When a mopping robot's tank is pushed in, its valve must join the pump's water line by itself. This part is the fixed half of that joint. Distances run along the axis from the front face of the wall that holds it, positive toward the tank.

- Wall: 2 mm thick, with a 6 mm slot open at the top.
- Tank valve: stem 5 mm across, ending at 4.5 mm with the tank in; a 6 mm shoulder begins at 11 mm.
- Hose connector on the other side: shoulder at −4 mm, shank 3 mm, then a barb of 3.6 mm that tapers to its end at 2.5 mm.
- Low push-in force, since a small latch holds the tank.
- The tank may arrive a few tenths of a millimetre off the axis.
- Tap water under slight suction.
- 100,000 a year.

The joint must seal on a stem that arrives slightly off centre, and hardly push back. A sleeve of silicone does both, and pressing forms it in one piece; its collar is soft enough to strip from the mould.

One thin lip seals on the stem. Its bore is 4.5 mm on the 5 mm stem, and it touches over only 0.4 mm of length, so friction stays low. Behind it the bore widens to more than 5.2 mm, so a centred stem rubs nowhere else. A funnel opening to 6.2 mm guides the stem in.

A groove 2 mm wide drops into the wall's slot from above; at 6.2 mm across it is lightly squeezed there. Collars on both sides take the push and pull of the tank.

At the pump's end a 2.8 mm bore grips the connector's shank and barb. The sleeve ends at 10 mm, 1 mm short of the valve's shoulder.

CAD program (OpenSCAD, mm):

```openscad
// Water socket. z runs along the axis toward the tank; the front face of the wall, the brief's zero, lies at z = 23.

$fn = 96;

// A section of (r, z), revolved about the z axis.
module turned(profile) {
    rotate_extrude() polygon(profile);
}

// one thin lip seals on the tank's valve; the hose connector is pushed into the other end
module socket() {
    turned([
        [1.4, 19], [4.1, 19], [4.2, 23], [3.1, 23], [3.1, 25], [4.2, 25], [4.1, 33],
        [3.1, 33], [2.25, 31.6], [2.25, 31.2], [2.7, 30.9], [2.6, 27], [1.4, 26.4]
    ]);
}

socket();
```
